Design the rear half of the cover round a robot pedestal's post. It hides the robot's cable and an air hose, and carries no load except knocks and the hose's pull on the lid. Origin: the post's axis, at the top of the rim plate on which the cover stands; y points to the rear, x to the side with the hatch.

- A like front half meets it at the plane y = 0.
- The lid above is a 390 mm square with 30 mm corners, its underside at 494 mm.
- Inside, the post's sole plate is 344 mm square with 40 mm corners.
- The hatch's opening lies in the side at +x: 226 mm wide and 306 mm high, centred on y = 20 and height 195 mm, so that it runs on into the front half.
- Both plates will be joined permanently to it.
- 1,000 a year.

Only knocks and a hose's pull load this cover, so thin sheet does: 1.52 mm mild steel, laser cut flat and then formed. Moulding or drawing a shell this size would need a large tool for 1,000 a year.

The section is a U, 390 mm across and 195 deep, with two rolled corners of 30 mm outside radius. It follows the lid's edge, and leaves 21 mm beside the sole plate. Rolling the corners in one blank of about 750 x 494 mm avoids vertical welds on visible faces.

The opening is cut in the flat. This half gets the part from the seam to y = 133, between heights of 42 and 348 mm, as a notch in one edge. The strips left above and below are 146 and 42 mm high, and the rim plate and lid, welded on, hold them in line. Powder coat follows the welding.

The model, in CadQuery:

```python
"""Column shell."""

import cadquery as cq

COVER = 390
COVER_H = 494
COVER_CORNER = 30
COVER_T = 1.52
HATCH, HATCH_Y, HATCH_Z, HATCH_LAP = (250, 330), 20, 195, 12  # the hatch in the cover's side: its width and height, its middle in y and z, and its lap over the opening's edge


def half_frame(outside, corner, thickness, height):
    """The half, on +y, of a rounded square with a rounded square opening."""
    return (
        cq.Workplane("XY")
        .box(outside, outside / 2, height, centered=(True, False, False))
        .edges("|Z and >Y")
        .fillet(corner)
        .faces("|Z or <Y")
        .shell(-thickness)
    )


def hatch_opening():
    return (
        cq.Workplane("XY")
        .box(2 * COVER_T, HATCH[0] - 2 * HATCH_LAP, HATCH[1] - 2 * HATCH_LAP)
        .edges("|X")
        .fillet(5)
    )


side = 1

piece = half_frame(COVER, COVER_CORNER, COVER_T, COVER_H)
piece = piece.cut(hatch_opening().translate((side * COVER / 2, side * HATCH_Y, HATCH_Z)))

result = piece
```
